- This part fills the 25 mm between a quadcopter's frame plate, above, and the lower layer of its landing gear.
- Datum: craft centre, y along the beam, mm.
- The lower layer is 50 × 780, hollow with 4 walls, and solid over its last 20. Its battery opening is 40 wide, from y = −80 to 70. A hole of 25 goes through it at (0, ±208).
- The battery, 34 × 105 × 24, hangs under the plate at the centre with 1.2 thick straps round it.
- M3 studs with nuts, 6.4 across corners, reach 7 below the plate at (±15.5, ±133), (±23, ±187) and (±23, ±229).
- Motor plates, 2 thick, 55 in x and 51 in y, lie under the frame plate at (0, ±208). Their screws are turned from below and lie within 12.4 of that centre.
- Cords round the beam pull at y = ±118 and ±223.
- It passes on the landing of a 1.4 kg craft. One is needed, as light as possible.

The neighbours above and below set the outline: 50 × 780 × 25 mm, with the same 40 × 150 mm opening. That leaves 3 mm on each side of the battery for its straps.

It is routed from foam board. The cells open downward, on to the glued face, and leave a 4 mm roof for the frame plate to rest on, cut to 2 mm under the motor plates and pierced by the nut pockets. They take out about 485 of 825 cm³. Webs of 8 mm stand under the cords, which would otherwise crush the hollow walls, and the ends are solid for 20 mm.

The top face is cut to let the frame plate lie flat. Twelve pockets, 8 mm wide and 8 mm deep, clear the nuts and studs by 1 mm in depth. Two recesses, 2 mm deep and 52 mm long, take the motor plates and run out at both sides, since those plates are wider than the beam. A 25 mm hole in each recess gives access to the motor screws.

The part in CadQuery (millimetres):

```python
"""Upper long beam."""

import cadquery as cq

FOAM_T = 25
BEAM_W = 50
BEAM_REACH = 390  # the ends of the beams
BAY_W, BAY_FROM, BAY_TO, BAY_R = 40, -80, 70, 3.5  # battery bay, open below, with room for the leads and a finger at each end
NUT_POCKET_D, POCKET_H = 8, 8  # room for the nuts
RECESS_L = 52  # room for a motor plate
ACCESS_D = 25  # through both layers, for the motor screws and their key
FOAM_WALL, FOAM_WEB, CELL_R = 4, 8, 6  # the shop's foam is seven times as dense as polystyrene foam, so the beams are hollow
FOAM_END = 20  # the end of each beam is solid, to crush where it strikes first
MOTOR_REACH = 208
BOLT_ROWS = [(60, 34), (133, 15.5), (187, 23), (229, 23)]  # along, across
MOTOR_PLATE_T = 2
CORD_AT = (118, 223)

LONG_POCKETS = [
    (i * across, j * along)
    for along, across in BOLT_ROWS
    if across <= BEAM_W / 2
    for i in (-1, 1)
    for j in (-1, 1)
]


def cells(start, direction):
    """The hollows from the bay to one end of the beam, as (centre, length); a web stands at each cord."""
    ends = [start + FOAM_WALL, *[at + side * FOAM_WEB / 2 for at in CORD_AT for side in (-1, 1)], BEAM_REACH - FOAM_END]
    return [(direction * (a + b) / 2, b - a) for a, b in zip(ends[::2], ends[1::2])]


LONG_CELLS = cells(BAY_TO, 1) + cells(-BAY_FROM, -1)
LONG_MOTORS = [(0, MOTOR_REACH), (0, -MOTOR_REACH)]


def rounded_block(width, length, height, radius, y):
    return (
        cq.Workplane("XY")
        .box(width, length, height, centered=(True, True, False))
        .edges("|Z")
        .fillet(radius)
        .translate((0, y, 0))
    )


beam = cq.Workplane("XY").rect(BEAM_W, 2 * BEAM_REACH).extrude(FOAM_T)
beam = beam.cut(rounded_block(BAY_W, BAY_TO - BAY_FROM, FOAM_T, BAY_R, (BAY_FROM + BAY_TO) / 2))

for centre, length in LONG_CELLS:
    beam = beam.cut(rounded_block(BEAM_W - 2 * FOAM_WALL, length, FOAM_T - FOAM_WALL, CELL_R, centre))

result = (
    beam.faces(">Z")
    .workplane(origin=(0, 0, 0))
    .pushPoints(LONG_MOTORS)
    .hole(ACCESS_D)
    .pushPoints(LONG_POCKETS)
    .hole(NUT_POCKET_D, POCKET_H)
    .pushPoints(LONG_MOTORS)
    .rect(RECESS_L, RECESS_L)
    .cutBlind(-MOTOR_PLATE_T)
)
```
